House the electronics of a drone motor controller and carry off their heat. The case sits outdoors in the propellers' wash.

Datum: centre of the power board's underside; x along the board, z toward the lid.

- Power board: 164 x 58 mm, held by M3 threads at x -66 and -8, y ±25, and at x 42.4 and 61.2, y ±9.4. Its corners are cut back 6 mm about x ±83, y ±28.
- Transistors: 0.9 mm high, under the board. A 50 x 54 mm thermal pad at x = -37, 1 mm thick, is to be squeezed to 0.8 mm against the case. They lose 127 W in bursts of seconds, much less in hover.
- Lid: flat, inner face at z = 25.2; M3 screws at x ±83, y ±28 and x ±28, y ±35. Its 1.5 mm gasket is to be squeezed to 1.2 mm.
- Phase socket: on the -x end at z = 14, with a 35 x 9 mm neck and M3 screws at y ±23.

600 a year.

Heat and sealing decide this part. It is milled from a 6061-T6 block, so floor, fins and walls are one piece with no joint in the heat's way.

The floor under the pad lies 0.9 + 0.8 = 1.7 mm below the board, which sets the pad's squeeze. It is 6.3 mm thick there, to spread the heat of a burst, and 3 mm at both ends. Bosses and tongues rise to the board for its screws.

Outside are 18 fins, 2 mm thick and 8 mm high at 6 mm pitch. They cover 104 mm of length, centred near the pad, and add about 16,000 mm2 of surface.

The body is 176 x 66 mm, with 3 mm side walls and 5 mm ends; the socket's screws need the thicker end. Their holes are 8 mm deep, where the end is about 6.5 mm thick, so they break into the room, and water would creep in along dry threads. I therefore set these two screws in a thread lock that also seals, spread all round the clean thread, with its activator, since it sets slowly on stainless screws. Whoever takes the socket off must clean the threads and seal them anew. Blind holes would suit these screws badly: 8 mm long, they reach 5.5 mm past the socket's 2.5 mm flange, and at one side of the hole the end is only 5.4 mm thick. Screws of 6 mm would hold by just 3.5 mm of thread. Ribs outside the side walls carry the four middle lid screws, clear of the board. At all eight lid screws a stop stands 1.2 mm proud, so the gasket is squeezed by a fifth however hard the screws are driven.

The model, in CadQuery:

```python
"""Controller case. z = 0 is at the roots of the fins, 8 mm below the brief's datum."""

import math
import cadquery as cq

CASE_L = 176
CASE_W = 66
CASE_H = 32
CASE_WALL = 3
END_WALL = 5
CASE_R = 5
LID_SCREWS = [(x, s * y) for x, y in ((-83, 28), (-28, 35), (28, 35), (83, 28)) for s in (-1, 1)]
CORNER_SCREWS, RIB_SCREWS = LID_SCREWS[:2] + LID_SCREWS[-2:], LID_SCREWS[2:-2]
LID_THREAD, BOSS_R, ROOM_R = 9.5, 5, 4.2
FINS, FIN_X, FIN_T, FIN_PITCH, FIN_H, FIN_W, FIN_NOTCH = 18, -32, 2, 6, 8, 58, (14, 3)
GASKET_GAP = 1.2
STOP_R = 3
LID_Z = CASE_H + GASKET_GAP
POWER_Z = 8
POWER_SIZE = (164, 58)
SPACERS = [(x, y) for x in (-66, -8) for y in (-25, 25)]
SPACER_BOSS_R = 3
SPACER_THREAD = 5.5
CAN_X, CAN_PITCH = 14.2, 18.8  # the capacitors' rows; four screws between them hold the board down
BAY_SCREWS = [(CAN_X + k * CAN_PITCH, side * CAN_PITCH / 2) for k in (1.5, 2.5) for side in (-1, 1)]
PAD_X = -37
PAD_GAP = 0.8
TRANSISTOR_H = 0.9
PAD_Z, DECK_L = POWER_Z - TRANSISTOR_H - PAD_GAP, SPACERS[-1][0] - SPACERS[0][0] + 2 * SPACER_BOSS_R
SOCKET_Z = 22
SOCKET_NECK = (35, 9)
SOCKET_PLAY = 0.6
SOCKET_SCREWS = [(-23, 0), (23, 0)]
SOCKET_THREAD = 8  # breaks into the room, so its screws are set in a thread lock that seals
SOCKET = cq.Plane.named("YZ", origin=(-CASE_L / 2, 0, SOCKET_Z))


def case_block():
    ribs = (
        cq.Workplane()
        .pushPoints([(x, math.copysign(CASE_W / 2, y)) for x, y in RIB_SCREWS])  # a rib for each middle screw
        .polygon(4, 2 * (RIB_SCREWS[-1][1] - CASE_W / 2 + BOSS_R * math.sqrt(2)))
        .extrude(CASE_H)
    )
    return (
        cq.Workplane()
        .rect(CASE_L, CASE_W)
        .extrude(CASE_H)
        .edges("|Z")
        .fillet(CASE_R)
        .union(ribs)
        .edges("|Z")
        .filter(lambda e: abs(e.Center().x) < CASE_L / 4)
        .fillet(BOSS_R)
    )


def case_room():
    """The room inside the walls, less the corner bosses."""
    room = (
        cq.Sketch()
        .rect(CASE_L - 2 * END_WALL, CASE_W - 2 * CASE_WALL)
        .push(CORNER_SCREWS)
        .circle(BOSS_R, mode="s")
        .reset()
        .clean()
        .vertices()
        .fillet(ROOM_R)
        .reset()
    )
    return cq.Workplane().placeSketch(room).extrude(CASE_H)


def bay_bosses():
    return cq.Workplane().pushPoints(BAY_SCREWS).circle(SPACER_BOSS_R).extrude(CASE_H)


def case_deck():
    """The thermal pad's seat: the room, less a tongue from the wall under each board spacer and a boss under each screw."""
    tongues = (
        cq.Workplane()
        .pushPoints([(x, y + math.copysign(CASE_WALL, y)) for x, y in SPACERS])
        .slot2D(2 * CASE_WALL + 2 * SPACER_BOSS_R, 2 * SPACER_BOSS_R, 90)
        .extrude(CASE_H)
    )
    return (
        case_room()
        .cut(tongues)
        .edges("|Z")
        .filter(lambda e: abs(e.Center().y) > POWER_SIZE[1] / 2 and abs(e.Center().x - PAD_X) < DECK_L / 2 + 1)
        .fillet(ROOM_R)
        .cut(bay_bosses())
    )


def case_wells():
    """The room at both ends of that seat, where the floor is thin."""
    seat = cq.Workplane(origin=(PAD_X, 0, 0)).rect(DECK_L, CASE_W).extrude(CASE_H)
    return (
        case_room()
        .cut(seat)
        .edges("|Z")
        .filter(lambda e: abs(e.Center().x - PAD_X) < DECK_L / 2 + 1)
        .fillet(ROOM_R)
        .cut(bay_bosses())
    )


case = case_block()
for room, floor in ((case_room(), POWER_Z), (case_deck(), PAD_Z), (case_wells(), CASE_WALL)):
    case = case.cut(room.translate((0, 0, floor)))

fins = (
    cq.Workplane(origin=(FIN_X, 0, 0))
    .rarray(FIN_PITCH, 1, FINS, 1)
    .rect(FIN_T, FIN_W)
    .extrude(-FIN_H)
)
notch = cq.Workplane(origin=(0, 0, -FIN_H)).rect(CASE_L, FIN_NOTCH[0]).extrude(FIN_NOTCH[1])
case = case.union(fins).cut(notch)

socket_neck = (
    cq.Workplane(SOCKET)
    .slot2D(SOCKET_NECK[0] + SOCKET_PLAY, SOCKET_NECK[1] + SOCKET_PLAY)
    .extrude(END_WALL + 1)
)
socket_threads = cq.Workplane(SOCKET).pushPoints(SOCKET_SCREWS).circle(1.5).extrude(SOCKET_THREAD)
case = case.cut(socket_neck).cut(socket_threads)

lid = cq.Workplane(origin=(0, 0, LID_Z)).pushPoints(LID_SCREWS)
lid_stops = lid.circle(STOP_R).extrude(-GASKET_GAP)
lid_threads = (
    cq.Workplane(origin=(0, 0, LID_Z))
    .pushPoints(LID_SCREWS)
    .circle(1.5)
    .extrude(-LID_THREAD)
)
case = case.union(lid_stops).cut(lid_threads)

board_threads = (
    cq.Workplane(origin=(0, 0, POWER_Z))
    .pushPoints(SPACERS + BAY_SCREWS)
    .circle(1.5)
    .extrude(-SPACER_THREAD)
)
result = case.cut(board_threads)
```
